Outer covering for the trailing right leg of a striding dinosaur figure. The leg is fixed; the trunk beside it rocks ±3.2°.

Datum: the point on the pad under the hips; distances to the right, to the rear, and up.
- Ankle centre: 340 right, 680 behind. Soil level is at 112.
- Steel inside: ankle gussets reaching 100 mm from the ankle's centre, hoops at heights 1,000 and 1,480, bent tubes at 1,900 and 2,230.
- Three separate toes close round the ankle with a bore of 121 mm radius, up to about 260 mm above the soil.
- Two inner panels meet its front and rear edges.
- The thigh must look joined to the trunk without rubbing on it. A flexible strip will cover that gap.
- Stay within 600 mm of the centre plane.
- Soft, weatherproof, 30 a year.

This is the side that visitors see, so it is one foam moulding from the sole to the top of the thigh, about 2.3 m tall, with no seam at the knee. It draws from the mould straight out to the right, and muscles, heel tendon and scales come with it.

The wall is 22 mm. At the ankle the outside is a plain cylinder of 122 mm radius up to a height of 370, which the toes grip by 1 mm. Inside, that leaves 100 mm, so the foam sits on the gussets and is glued there.

At the top the panel is cut to the trunk's own shape with 14 mm to spare. The thigh then lies close along the flank, and the strip has only a narrow gap to cover. That gap holds only with the trunk level. At full rock the flank comes 10 to 12 mm further out at the thigh's front edge: near the top when the trunk rears, and at a height of about 1,620 when it bows. With only 7 mm to spare, the panel would rub there by up to about 3 mm. Measured sideways, the 14 mm are about 17 near the top, where the flank slopes, and 14 at the lower place. The flank takes 12 and 10 of that, which leaves about 4 mm at full rock; that the soft edges then stay clear is to be tested. The inner thigh is asked for the same 14 mm, so that the two cut edges meet in line at the seam.

The part in CadQuery (millimetres):

```python
"""Right leg outer."""

import math
import cadquery as cq

SOLE = 112

# Rows are (y0, z0, y1, z1, x, half, mid, n0, n1), strokes are (width, height, bead, line).


def upright(y, top, bottom, half, widest, n0=2, n1=2, x=0):
    return (y, top, y, bottom, x, half, (top - widest) / (top - bottom), n0, n1)


def level(z, front, back, x, half, n=2):
    return (front, z, back, z, x, half, 0.5, n, n)


TRUNK_FOLDS = [
    (165, 66, 0, [(-1400, 2150), (-1415, 2000), (-1422, 1850)]),  # shoulder
    (150, 26, 0, [(-1425, 1800)]),
    (170, 24, 0, [(-1330, 2360), (-1390, 2250)]),  # shoulder blade
    (70, 14, 110, [(0, 560, 2410), (0, 150, 2495), (0, -430, 2562), (0, -1240, 2594), (0, -1480, 2578)]),  # backbone
    (50, 18, 0, [(-850, 2380), (-768, 2180), (-748, 1950)]),  # folds of the flank
    (50, 18, 0, [(-960, 2390), (-872, 2180), (-845, 1950)]),
    (60, 18, 0, [(-1225, 2310), (-1152, 2060), (-1085, 1825), (-905, 1712)]),
    (60, 20, 0, [(-1270, 1960), (-1180, 1730), (-1020, 1630), (-780, 1650), (-630, 1775)]),
    (34, 13, 0, [(-1518, 2400), (-1548, 2150), (-1552, 1900)]),  # fold before the shoulder
]
RIGHT_LEG_FOLDS = [
    (70, -12, 0, [(400, -305, 2145), (490, -160, 1815), (515, 5, 1585), (505, 150, 1350)]),  # between the muscles of the thigh
    (130, 16, 0, [(440, -300, 1780), (480, -140, 1330)]),
    (60, -10, 0, [(505, 330, 980), (455, 540, 760), (440, 680, 560)]),  # tendon of the heel
    (70, 10, 62, [(320, 470, 625), (322, 535, 520), (335, 555, 440)]),  # plates on the instep
]
TRUNK_STEP = 16
TRUNK_ROWS = [upright(*r) for r in (
    (700, 2370, 1710, 250, 2050, 2.5, 2.3),
    (450, 2440, 1590, 285, 2050, 2.5, 2.1),
    (150, 2495, 1430, 315, 2040, 2.4, 2.0),
    (-50, 2522, 1305, 335, 2020, 2.3, 2.0),
    (-250, 2545, 1258, 365, 2000, 2.2, 1.9),
    (-430, 2562, 1295, 400, 1970, 2.1, 1.8),
    (-560, 2570, 1375, 440, 1950, 2.0, 2.0),
    (-780, 2580, 1385, 485, 1930, 1.9, 2.2),
    (-1020, 2586, 1400, 470, 1940, 1.9, 2.2),
    (-1240, 2594, 1430, 420, 1970, 1.9, 2.3),
    (-1400, 2584, 1475, 398, 2000, 1.9, 2.4),
    (-1520, 2568, 1505, 385, 2020, 2.0, 2.4),
    (-1600, 2545, 1525, 376, 2030, 2.0, 2.3),
)]
ANKLE_R = 122
RIGHT_FOOT = cq.Vector(-340, 680, SOLE)
RIGHT_LEG_ROWS = [level(z, RIGHT_FOOT.y - ANKLE_R, RIGHT_FOOT.y + ANKLE_R, RIGHT_FOOT.x, ANKLE_R) for z in (SOLE, 370)] + [level(*r) for r in (
    (520, 535, 812, -322, 120),
    (640, 460, 785, -318, 122),
    (800, 290, 650, -340, 128),
    (980, 40, 540, -350, 158),
    (1160, -100, 450, -355, 168),
    (1380, -265, 400, -345, 185),
    (1600, -380, 400, -325, 188),
    (1820, -420, 410, -305, 200),
    (2050, -420, 370, -275, 205),
    (2250, -390, 270, -235, 185),
    (2380, -330, 130, -195, 130),
    (2450, -250, -10, -165, 60),
    (2470, -190, -80, -155, 0),
)]
WALL = 22
STEP = 20  # length of the shortest scale
COUNT = 15  # scales round one side
SAG = 1.5  # scales are smaller where the hide bends by more than this


def pairwise(items):
    return list(zip(items, items[1:]))


def running(lengths):
    """The distance run at the start and after each length."""
    run = [0]
    for length in lengths:
        run.append(run[-1] + length)
    return run


def stretch(run, at):
    """The index of the stretch that holds a distance."""
    return sum(r <= at for r in run) - 1


def blend(rows, step):
    """Rows at even steps, on curves that pass through the given ones and never overshoot them."""
    steps = [math.hypot(max(math.dist(a[:2], b[:2]), math.dist(a[2:4], b[2:4])), b[5] - a[5]) for a, b in pairwise(rows)]
    rates = [[(v - u) / h for u, v in zip(a, b)] for (a, b), h in zip(pairwise(rows), steps)]
    slopes = [rates[0], *([2 * p * q / (p + q) if p * q > 0 else 0 for p, q in zip(a, b)] for a, b in pairwise(rates)), rates[-1]]
    run, count, out = running(steps), round(sum(steps) / step), []
    for i in range(count):
        k = stretch(run, i * run[-1] / count)
        t, h = (i * run[-1] / count - run[k]) / steps[k], steps[k]
        out.append(tuple(a + t * t * (3 - 2 * t) * (b - a) + t * (1 - t) * h * ((1 - t) * p - t * q)
                         for a, b, p, q in zip(rows[k], rows[k + 1], slopes[k], slopes[k + 1])))
    return out + [rows[-1]]


def relief(strokes, x, y, z):
    """How far the strokes lift the hide at a point."""
    lift = 0
    for width, height, bead, line in strokes:
        here, near, along, run = (abs(x), y, z)[-len(line[0]):], width, 0, 0
        for a, b in pairwise(line if len(line) > 1 else line * 2):
            length = math.dist(a, b)
            t = min(max(sum((h - p) * (q - p) for h, p, q in zip(here, a, b)) / (length ** 2 or 1), 0), 1)
            off = math.dist(here, [p + (q - p) * t for p, q in zip(a, b)])
            if off < near:
                near, along = off, run + t * length
            run += length
        fades = run > 3 * width and line[0] != line[-1]
        swell = min(0.2 + 1.2 * abs(math.sin(math.pi * along / bead)), 1) if bead else min(0.3 + min(along, run - along) / (2 * width), 1) if fades else 1
        lift += height * swell * (1 - (near / width) ** (4 if bead else 2)) ** 2
    return lift


def half_section(row, side, count, strokes=()):
    """Evenly spaced points on one side of a section, from its first edge to its last."""
    y0, z0, y1, z1, x, half, mid, n0, n1 = row
    first, span = complex(y0, z0), complex(y1 - y0, z1 - z0)
    depth, fine = abs(span), []
    for k in range(181):
        across, down = math.sin(math.radians(k)) * (k < 180), -math.cos(math.radians(k))
        n, reach = (n0, mid) if k < 90 else (n1, 1 - mid)
        size = (across ** n + abs(down) ** n) ** (1 / n)
        fine.append(complex(half * across / size, depth * (mid + reach * down / size)))
    run, points = running(abs(b - a) for a, b in pairwise(fine)), []

    def placed(p):
        at = first + span * p.imag / depth
        return (x + side * p.real, at.real, at.imag)

    for i in range(count + 1):
        k = stretch(run, min(run[-1] * i / count, run[-1] - 1e-6))
        way = (fine[k + 1] - fine[k]) / (run[k + 1] - run[k])
        p = fine[-1] if i == count else fine[k] + way * (run[-1] * i / count - run[k])
        p += (way * -1j if p.real else -1j * way.real) * relief(strokes, *placed(p)) * min(half / 60, 1)
        points.append(placed(p))
    return points


def thinned(points, sag):
    """Those of the points that keep a line within sag of them all."""
    a, b = points[0], points[-1]
    length = math.dist(a, b)
    offs = [math.dist(p, a) ** 2 - (sum((h - u) * (v - u) for h, u, v in zip(p, a, b)) / length) ** 2 for p in points]
    if max(offs) < sag ** 2:
        return [a, b]
    k = offs.index(max(offs))
    return thinned(points[:k + 1], sag)[:-1] + thinned(points[k:], sag)


def lining_rows():
    """The sections of the room inside the hide."""
    rows, out = blend(RIGHT_LEG_ROWS, STEP), []
    for k, (y0, z0, y1, z1, x, half, mid, n0, n1) in enumerate(rows):
        a, b = rows[max(k - 1, 0)], rows[min(k + 1, len(rows) - 1)]
        first, last = complex(y0, z0), complex(y1, z1)
        depth = abs(last - first)
        way = (last - first) / depth
        moves = [complex(b[0] - a[0], b[1] - a[1]) / way, complex(b[2] - a[2], b[3] - a[3]) / way]
        moves.append(complex(abs(b[5] - a[5]) + abs(b[4] - a[4]), sum(moves).imag / 2))
        top, bottom, flank = (WALL * min(abs(m) / abs(m.imag), 3) for m in moves)
        if half - flank > 8 and depth - top - bottom > 16:
            first, last = first + way * top, last - way * bottom
            share = (mid * depth - top) / (depth - top - bottom)
            out.append((first.real, first.imag, last.real, last.imag, x, half - flank, min(max(share, 0.1), 0.9), n0, n1))
    out = [r for k, r in enumerate(out[:-1]) if k % (2 if min(k, len(out) - k) < 9 else 4) == 0] + out[-1:]
    out[-1] = (*out[-1][:5], 0, *out[-1][6:])
    return out


def kept(rings):
    """Those of the rings that keep the hide within SAG of them all, without the last."""
    k = len(rings) // 2
    share = k / (len(rings) - 1)
    if len(rings) == 2 or all(math.dist(p, [u + (v - u) * share for u, v in zip(a, b)]) < SAG for a, p, b in zip(rings[0], rings[k], rings[-1])):
        return [rings[0]]
    return kept(rings[:k + 1]) + kept(rings[k:])


def outside(side):
    """The outer sections of a panel: side 1 or -1."""
    fine = [half_section(r, side, COUNT * 8, RIGHT_LEG_FOLDS) for r in blend(RIGHT_LEG_ROWS, STEP)]
    fine = [ring for k in range(0, len(fine) - 1, 4) for ring in kept(fine[k:k + 5])] + fine[-1:]
    return [[p for k in range(0, COUNT * 8, 8) for p in thinned(ring[k:k + 9], SAG)[:-1]] + ring[-1:] for ring in fine]


def inside(side):
    """The inner sections of that panel."""
    return [half_section(r, side, COUNT // 2) for r in lining_rows()]


def band(a, b):
    """Triangles between two lines of points. Their edges are short, and link crest to crest and furrow to furrow."""
    def headings(line):
        return [[(v - u) / math.dist(p, q) for u, v in zip(p, q)] for p, q in zip(line[:1] + line[:-1], line[1:] + line[-1:])]

    on_a, on_b, cost = headings(a), headings(b), {(-1, 0): 0}
    before = lambda i, k: min((i - 1, k), (i, k - 1), key=lambda c: cost.get(c, math.inf))
    for i in range(len(a)):
        for k in range(len(b)):
            cost[i, k] = cost[before(i, k)] + math.dist(a[i], b[k]) ** 1.5 * (0.1 + math.dist(on_a[i], on_b[k]))
    out = []
    while i or k:
        h, j = before(i, k)
        out.append((a[h], a[i] if h < i else b[k], b[j]))
        i, k = h, j
    return out


def panel_faces(outer, inner):
    """Outside, inside, the two ends and the two rims of a panel."""
    faces = [t for a, b in pairwise(outer) for t in band(a, b)] + [t for a, b in pairwise(inner) for t in band(b, a)]
    faces += [inner[0] + outer[0][::-1], outer[-1] + inner[-1][::-1]]
    faces += band([r[0] for r in outer], [r[0] for r in inner])
    faces += band([r[-1] for r in inner], [r[-1] for r in outer])
    return faces


def ring_faces(rings):
    """The faces of a solid lofted through closed sections."""
    return [rings[0][::-1], *(t for a, b in pairwise(rings) for t in band(a + a[:1], b + b[:1])), rings[-1]]


def rings_of(rows, count, strokes=()):
    return [half_section(r, 1, count, strokes) + half_section(r, -1, count, strokes)[-2:0:-1] for r in rows]


def sewn(faces):
    wires = [cq.Wire.makePolygon([cq.Vector(*p) for p in corners], close=True) for corners in faces]
    return cq.Solid.makeSolid(cq.Shell.makeShell([cq.Face.makeFromWires(w) for w in wires]))


def envelope(front, back, gap):
    """The outer form of the trunk between two values of y, without its furrows and with a gap all round."""
    rows = [(y0, z0 + gap, y1, z1 - gap, x, half + gap, *form)
            for y0, z0, y1, z1, x, half, *form in blend(TRUNK_ROWS, 3 * TRUNK_STEP) if front <= y0 <= back]
    return sewn(ring_faces(rings_of(rows, 24, TRUNK_FOLDS)))


def trimmed(shape, *tools):
    return max(shape.cut(*tools).Solids(), key=lambda s: s.Volume())


def leg_panel(side):
    """The thigh lies against the trunk, which rocks behind it."""
    trunk = envelope(-1150, 520, 14)  # leaves about 4 at full rock
    return trimmed(sewn(panel_faces(outside(side), inside(side))), trunk)


result = cq.Workplane(obj=leg_panel(-1))
```
